Design the piece that ties a plug-in server card to the chassis and frames its fibre port. We need 100,000 a year. Datum, in mm: the board's lower corner at its port end, on the component face; x along the board, y up, z off that face.

- Chassis: wall's inner face at x −1.9; standard 18.42 blade and 10.19 toe, centred z 6.4; toe's end y −19.64; screw ledge y 100.36; 6-32 screw at x −6.98, z −2.81.
- Board: 1.57 thick, 3.2 holes at (7.5, 4.9) and (7.5, 58.8). Under the board, nothing may hang down more than 2.67.
- Transceiver: 13.5 × 9.6, centred y 40.7, z 4.8; its spring contacts need a conducting rim, 14.22 × 10.16.
- Lamps: diameter 2.9, y 51.5, z 2.5 and 7.6.
- Load: cable pull puts 27 N on the upper hole, towards the wall. The slot stops the board tilting.
- Indoor use; installers hold it bare-handed.

One sheet can do all of this, so I use 0.86 mm DC01 steel, formed in a progressive die and nickel plated to conduct and resist indoor corrosion.

The flange bends outward onto the ledge, with a 4.42 mm slot for the chassis screw. Two ears, 7.9 mm wide, bend in under the board. A standard nut below an ear would hang 0.86 + 2.4 = 3.26 mm down, over the limit. Instead each hole's own metal is drawn into a collar and tapped M3. That gives 1.66 mm of thread, 3.3 turns, and hangs only 1.66 mm.

Reliefs 1.2 mm wide run 0.77 mm past the ears' bend line so that the bend doesn't tear the blade. At their ends the pull acts on a lever of 2 mm: 27 x 2 / 0.97 mm³ is about 55 MPa, well below yield.

Lamp holes are 3.6 mm, leaving 0.35 mm all round for scatter in the ears' bends. Cut edges are rounded to 0.2 mm for the installer's hands.

The model, in CadQuery:

```python
"""Bracket. Here x runs from its outer face, which is at x -1.9 from the brief's datum; y and z are the brief's."""

import cadquery as cq

BOARD_T = 1.57
SCREW_X = 7.5
SCREW_YS = (4.9, 58.8)
PORT_Y = 40.7
LAMP_Y = 51.5
SHEET, BEND_R, CORNER_R, END_R = 0.86, 0.8, 0.5, 1.5
EDGE_R = 0.2  # on all cut edges, which the installer's hand meets
BRACKET_X = -1.9  # outer face
BLADE_L, BLADE_W, BLADE_Z = 120, 18.42, 6.4
FLANGE_Y, FLANGE_L, FLANGE_W, FLANGE_SHIFT, NECK_L = 100.36, 11.43, 18.7, 2.9, 5.5
SLOT_W, SLOT_X = 4.42, 5.08  # for the chassis's 6-32 screw
NOTCH_W, NOTCH_DEPTH, NOTCH_Z = 3.05, 4, 3
TOE_W, TOE_L, TOE_HOLE_D, TOE_HOLE_Y = 10.19, 6.8, 4.4, -6.9
WINDOW_W, WINDOW_H = 14.22, 10.16  # small form factor panel opening
LAMP_HOLE_D = 3.6  # 0.35 all round the lenses, for the scatter of the ears' bends
EAR_W, RELIEF_W, RELIEF_Z = 7.9, 1.2, 0
THREAD_D, COLLAR_H = 3, 0.8  # extruded from the hole's own metal and roll-tapped M3, 3.3 turns
TOE_Y = FLANGE_Y - BLADE_L
BLADE_TOP, BLADE_BOTTOM = BLADE_Z + BLADE_W / 2, BLADE_Z - BLADE_W / 2
FLANGE_TOP = BLADE_TOP - FLANGE_SHIFT
FLANGE_BOTTOM = FLANGE_TOP - FLANGE_W
EAR_HOLE_X = SCREW_X - BRACKET_X
MODULE_H = 9.6
LENS_ZS = (2.5, 7.6)


def blade_edge(toe_z, blade_z, flange_z):
    """One long edge of the blade from toe to neck, as (y, z); its steps slant at 45 degrees."""
    shoulder, neck = TOE_Y + TOE_L, FLANGE_Y - NECK_L
    return [(TOE_Y, toe_z), (shoulder, toe_z), (shoulder + abs(blade_z - toe_z), blade_z),
            (neck, blade_z), (neck + abs(blade_z - flange_z), flange_z)]


TOP_EDGE = blade_edge(BLADE_Z + TOE_W / 2, BLADE_TOP, FLANGE_TOP)
BOTTOM_EDGE = blade_edge(BLADE_Z - TOE_W / 2, BLADE_BOTTOM, FLANGE_BOTTOM)

bend_y, ear_bend_z = FLANGE_Y - BEND_R, BEND_R - BOARD_T

blade = (
    cq.Workplane("YZ")
    .polyline([*BOTTOM_EDGE, (bend_y, FLANGE_BOTTOM), (bend_y, FLANGE_TOP), *TOP_EDGE[::-1]])
    .close()
    .extrude(SHEET)
    .edges("|X and (not (<Y or >Y))")
    .fillet(CORNER_R)
    .edges("|X and <Y")
    .fillet(END_R)
)
window = (
    cq.Workplane("YZ")
    .moveTo(PORT_Y, MODULE_H / 2)
    .rect(WINDOW_W, WINDOW_H)
    .extrude(SHEET)
    .edges("|X")
    .fillet(CORNER_R)
)
lamp_holes = (
    cq.Workplane("YZ")
    .pushPoints([(LAMP_Y, z) for z in LENS_ZS])
    .circle(LAMP_HOLE_D / 2)
    .extrude(SHEET)
)
toe_hole = cq.Workplane("YZ").moveTo(TOE_HOLE_Y, BLADE_Z).circle(TOE_HOLE_D / 2).extrude(SHEET)
ear_gaps = (
    cq.Workplane("YZ")
    .pushPoints([(y, BLADE_BOTTOM) for y in SCREW_YS])
    .rect(EAR_W + RELIEF_W, 2 * (ear_bend_z - BLADE_BOTTOM))
    .extrude(SHEET)
)
reliefs = (
    cq.Workplane("YZ")
    .pushPoints([(y + side * (EAR_W + RELIEF_W) / 2, BLADE_BOTTOM) for y in SCREW_YS for side in (-1, 1)])
    .slot2D(2 * (RELIEF_Z - BLADE_BOTTOM), RELIEF_W, 90)
    .extrude(SHEET)
)
blade = blade.cut(window).cut(lamp_holes).cut(toe_hole).cut(ear_gaps).cut(reliefs)

# the flange, bent outward
flange_bend = (
    cq.Workplane("XZ", origin=(0, bend_y, 0))
    .moveTo(0, FLANGE_BOTTOM)
    .rect(SHEET, FLANGE_W, centered=False)
    .revolve(90, (-BEND_R, 0), (-BEND_R, 1))
)
flange_plane = cq.Workplane("XZ", origin=(0, FLANGE_Y, 0))
slot = (
    flange_plane
    .moveTo(-SLOT_X, FLANGE_BOTTOM)
    .slot2D(2 * (BLADE_BOTTOM - FLANGE_BOTTOM) + SLOT_W, SLOT_W, 90)
    .extrude(-SHEET)
)
notch = (
    flange_plane
    .moveTo(-FLANGE_L, NOTCH_Z)
    .rect(2 * NOTCH_DEPTH, NOTCH_W)
    .extrude(-SHEET)
    .edges("|Y")
    .fillet(CORNER_R)
)
flange = (
    flange_plane
    .moveTo(-FLANGE_L, FLANGE_BOTTOM)
    .rect(FLANGE_L - BEND_R, FLANGE_W, centered=False)
    .extrude(-SHEET)
    .edges("|Y and <X")
    .fillet(END_R)
    .cut(slot)
    .cut(notch)
)
bracket = blade.union(flange_bend).union(flange)

# the ears, bent in under the board
for y in SCREW_YS:
    ear_bend = (
        cq.Workplane("XY", origin=(0, 0, ear_bend_z))
        .moveTo(SHEET / 2, y)
        .rect(SHEET, EAR_W)
        .revolve(90, (SHEET + BEND_R, 0), (SHEET + BEND_R, -1))
    )
    ear = (
        cq.Workplane("XY", origin=(0, 0, -BOARD_T))
        .moveTo(SHEET + BEND_R, y - EAR_W / 2)
        .lineTo(EAR_HOLE_X, y - EAR_W / 2)
        .threePointArc((EAR_HOLE_X + EAR_W / 2, y), (EAR_HOLE_X, y + EAR_W / 2))
        .lineTo(SHEET + BEND_R, y + EAR_W / 2)
        .close()
        .extrude(-SHEET)
    )
    bracket = bracket.union(ear_bend).union(ear)


def is_across(edge):
    """Whether the edge runs straight through the sheet, from face to face."""
    return abs(edge.Length() - SHEET) < 0.001


# the cut edges, rounded toward both faces of the sheet
bracket = (
    bracket
    .faces()
    .filter(lambda f: any(is_across(e) for e in f.Edges()))
    .edges()
    .filter(lambda e: not is_across(e))
    .fillet(EDGE_R)
)

# the tapped collars
collar_points = cq.Workplane("XY", origin=(0, 0, -BOARD_T)).pushPoints([(EAR_HOLE_X, y) for y in SCREW_YS])
collars = collar_points.circle((THREAD_D + SHEET) / 2).extrude(-(SHEET + COLLAR_H))
threads = collar_points.circle(THREAD_D / 2).extrude(-(SHEET + COLLAR_H))

result = bracket.union(collars).cut(threads)
```
